A pneumatic gripper has two sliding jaws, each carrying a finger. One piece should serve left and right. Sizes in mm with the jaw closed, X from the piston axis, Z from the base.
- Guide: aluminium T-slot 20 × 11.5 from Z38, neck 11 wide, lips chamfered 0.8 where they meet the neck, ending at X40; sizes before hard anodising; greased.
- Drive: a hook 7.6 wide and 3.5 thick on a 2.8 web, with a 3.5 groove behind it, edges chamfered 0.5 and roots rounded 0.5. It leans inward at 40° to Z, its outer face passing X18 at Z38.3. It spans Z38.3–47.1, its toe cut off upright at X16.5, and rises 9.6 to push the jaw 8 out. At assembly it drops in from above, with the jaw 12 out.
- A fixed cover reaches X13, underside Z57.
- Finger: M5 at X19 and X34, 8 mm sleeves, face at Z59.7.
- Sensor cam: 6.8 wide, 8 long, axis Z41.5, hanging below, adjustable between X26.5 and X39; M2.5 × 12 setting screw along X, M3 lock screw from the front.
- Loads: 350 N at the finger, 640 N at the hook.
- 3,000 a year.

Two sliding pairs meet in this piece, so it is 16MnCr5, milled soft, case-hardened and ground on the guide faces. The foot is 19.6 × 11.44 and the neck 10.94, which leaves 0.03 a face at the neck and at the foot's top and bottom. The guide's hard coat takes up half of that, so the jaw runs with 0.015 a face. A 0.8 radius joins neck and foot.

The inner end slopes at 40° and holds a T-slot 8 wide for the hook, behind lips 3.2 thick. A wheel can't reach inside, so the slot is milled to size before hardening, with 0.06 of play on each driving face.

A notch above Z53.4, within 4.8 of the axis, bares the lips so that the hook can drop onto them. The top steps down to Z56.8 to pass under the cover.

The cam's slot is 7 wide and open below. The lock screw's hole runs right through the foot, so either side can face the front and one piece serves both hands.

The part in FreeCAD (millimetres):

```python
"""Jaw."""

import FreeCAD as App
import Part
from FreeCAD import Vector
from math import cos, radians, sin, tan

HEAD_L = 80
HEIGHT = 58.5
LEAD_IN = 0.3
NECK_W = 11
FOOT_W = 20
FOOT_H = 11.5
SLOT_Z = 38  # floor of the T-slot
GUIDE_PLAY = 0.06  # both faces together; the guide's hard coat takes up half of it, and each jaw is ground to suit its slot
FOOT_GAP = 0.2  # grease room beside the foot
COVER_W = 26
COVER_Z = 57
SLOPE = 40  # degrees from the piston's axis
WEDGE_Z = 38.3
HOOK_X, HOOK_W, HOOK_T = 18, 7.6, 3.5
WEB_W, GROOVE_W = 2.8, 3.5
ROOT_R = 0.5
HOOK_PLAY, HOOK_GAP = 0.06, 0.2  # on the driving faces, and elsewhere
HOOK_OUT = HOOK_X * cos(radians(SLOPE)) + WEDGE_Z * sin(radians(SLOPE))  # the face that opens the jaw
HOOK_IN = HOOK_OUT - HOOK_T  # the faces that close it
CORE_FACE = HOOK_IN - GROOVE_W
JAW_TOP = 59.7
JAW_IN = 0.5  # inner end
JAW_STEP_X, JAW_STEP_Z = COVER_W / 2 + 0.3, COVER_Z - 0.2
FINGER_X, FINGER_PITCH = 19, 15
FINGER_THREAD, SLEEVE_SEAT_D, SLEEVE_SEAT_L = 5, 8, 2.5
FINGER_THREAD_L = 10
FOOT_CHAMFER, NECK_R = 0.4, 0.8
CATCH_X, CATCH_Z = 4.8, 53.4  # a notch that bares the lips, so that the hook drops straight onto them in assembly
DOG_W = 7
DOG_Z = 41.5
DOG_SLOT_X = 26.5
DOG_SCREW = 2.5
DOG_THREAD_L = 8
LOCK_X = 33.5
LOCK_SCREW = 3
DRILL_POINT = 140
PITCH = {2.5: 0.45, 3: 0.5, 5: 0.8}
UP = Vector(0, 0, 1)
FORE = Vector(0, 1, 0)
RIGHT = Vector(1, 0, 0)
FINGER_HOLES = [Vector(FINGER_X + k * FINGER_PITCH, 0, JAW_TOP) for k in range(2)]
LOCK_HOLE = Vector(LOCK_X, FOOT_W / 2 - FOOT_GAP, DOG_Z)


# Holes start at a point on a face that looks that way, and go down into it
def drilled(point, way, d, depth):
    return Part.makeCylinder(d / 2, depth, point, way * -1)


def countersunk(point, way, d, angle=90):
    return Part.makeCone(d / 2, 0, d / 2 / tan(radians(angle / 2)), point, way * -1)


def drilled_blind(point, way, d, depth):
    return drilled(point, way, d, depth).fuse(countersunk(point - way * depth, way, d, DRILL_POINT))


def core_depth(thread, length):
    return length + 2 * PITCH[thread]


def tapped(point, way, thread, length):
    core = drilled_blind(point, way, thread - PITCH[thread], core_depth(thread, length))
    return drilled(point, way, thread, length).fuse(core)


def rounded(box, way):
    """The box with its edges along that way rounded."""
    return box.makeFillet(ROOT_R, [e for e in box.Edges if abs(e.tangentAt(e.FirstParameter).dot(way)) > 0.99])


ACROSS_SLOPE = App.Placement(Vector(0, 0, 0), App.Rotation(FORE, -SLOPE))  # x runs square to the slope, z up along it
LIP_Z = SLOT_Z + FOOT_H
JAW_BOTTOM, JAW_FOOT_TOP = SLOT_Z + GUIDE_PLAY / 2, LIP_Z - GUIDE_PLAY / 2
JAW_NECK, JAW_FOOT = NECK_W - GUIDE_PLAY, FOOT_W - 2 * FOOT_GAP
JAW_FACE, JAW_LIP, JAW_BACK = CORE_FACE + HOOK_GAP, HOOK_IN - HOOK_PLAY, HOOK_OUT + HOOK_PLAY
JAW_MOUTH, JAW_RECESS = WEB_W + 2 * (ROOT_R + HOOK_GAP), HOOK_W + 2 * HOOK_GAP

half = [
    (JAW_FOOT / 2 - FOOT_CHAMFER, JAW_BOTTOM),
    (JAW_FOOT / 2, JAW_BOTTOM + FOOT_CHAMFER),
    (JAW_FOOT / 2, JAW_FOOT_TOP - FOOT_CHAMFER),
    (JAW_FOOT / 2 - FOOT_CHAMFER, JAW_FOOT_TOP),
    (JAW_NECK / 2, JAW_FOOT_TOP),
    (JAW_NECK / 2, JAW_TOP),
]
section = [Vector(JAW_IN, y, z) for y, z in half] + [Vector(JAW_IN, -y, z) for y, z in reversed(half)]
jaw = Part.Face(Part.makePolygon(section + section[:1])).extrude(Vector(HEAD_L / 2 - JAW_IN, 0, 0))
neck_roots = [
    e for e in jaw.Edges
    if abs(e.CenterOfMass.z - JAW_FOOT_TOP) < 0.01 and abs(abs(e.CenterOfMass.y) - JAW_NECK / 2) < 0.01
]
jaw = jaw.makeFillet(NECK_R, neck_roots)

# step that runs under the wedge cover, and the notch for the hook
for x, z in ((JAW_STEP_X, JAW_STEP_Z), (CATCH_X, CATCH_Z)):
    box = Part.makeBox(2 * x, 2 * NECK_W, 2 * (JAW_TOP - z), Vector(-x, -NECK_W, z))
    jaw = jaw.cut(rounded(box, FORE))

# Room for the wedge's core, web and hook; the mouth runs on into the recess
face = Part.makeBox(JAW_FACE, FOOT_W, HEIGHT, Vector(0, -FOOT_W / 2, 0))
mouth = Part.makeBox((JAW_LIP + JAW_BACK) / 2, JAW_MOUTH, HEIGHT, Vector(0, -JAW_MOUTH / 2, 0))
recess = Part.makeBox(JAW_BACK - JAW_LIP, JAW_RECESS, HEIGHT, Vector(JAW_LIP, -JAW_RECESS / 2, 0))
wedge_room = face.multiFuse([mouth, rounded(recess, UP)]).removeSplitter()
jaw = jaw.cut(wedge_room.transformed(ACROSS_SLOPE.toMatrix()))

for point in FINGER_HOLES:
    jaw = jaw.cut(tapped(point, UP, FINGER_THREAD, FINGER_THREAD_L))
    jaw = jaw.cut(drilled(point, UP, SLEEVE_SEAT_D, SLEEVE_SEAT_L))
    jaw = jaw.cut(countersunk(point, UP, SLEEVE_SEAT_D + 2 * LEAD_IN))

# Slot for the trip dog, with threads for its setting screw and, on both sides, for its lock screw
a = Vector(DOG_SLOT_X, -DOG_W / 2, SLOT_Z)
b = Vector(DOG_SLOT_X, -DOG_W / 2, DOG_Z)
crown = Vector(DOG_SLOT_X, 0, DOG_Z + DOG_W / 2)
c = Vector(DOG_SLOT_X, DOG_W / 2, DOG_Z)
d = Vector(DOG_SLOT_X, DOG_W / 2, SLOT_Z)
outline = Part.Wire([
    Part.LineSegment(a, b).toShape(),
    Part.Arc(b, crown, c).toShape(),
    Part.LineSegment(c, d).toShape(),
    Part.LineSegment(d, a).toShape(),
])
dog_slot = Part.Face(outline).extrude(Vector(HEAD_L / 2, 0, 0))
slot_roots = [
    e for e in dog_slot.Edges
    if abs(e.CenterOfMass.x - DOG_SLOT_X) < 0.01 and e.CenterOfMass.z > SLOT_Z + ROOT_R
]
jaw = jaw.cut(dog_slot.makeFillet(ROOT_R, slot_roots))
jaw = jaw.cut(tapped(Vector(DOG_SLOT_X, 0, DOG_Z), RIGHT, DOG_SCREW, DOG_THREAD_L))
jaw = jaw.cut(drilled(LOCK_HOLE, FORE, LOCK_SCREW, JAW_FOOT))

result = jaw.removeSplitter()
Part.show(result)
```
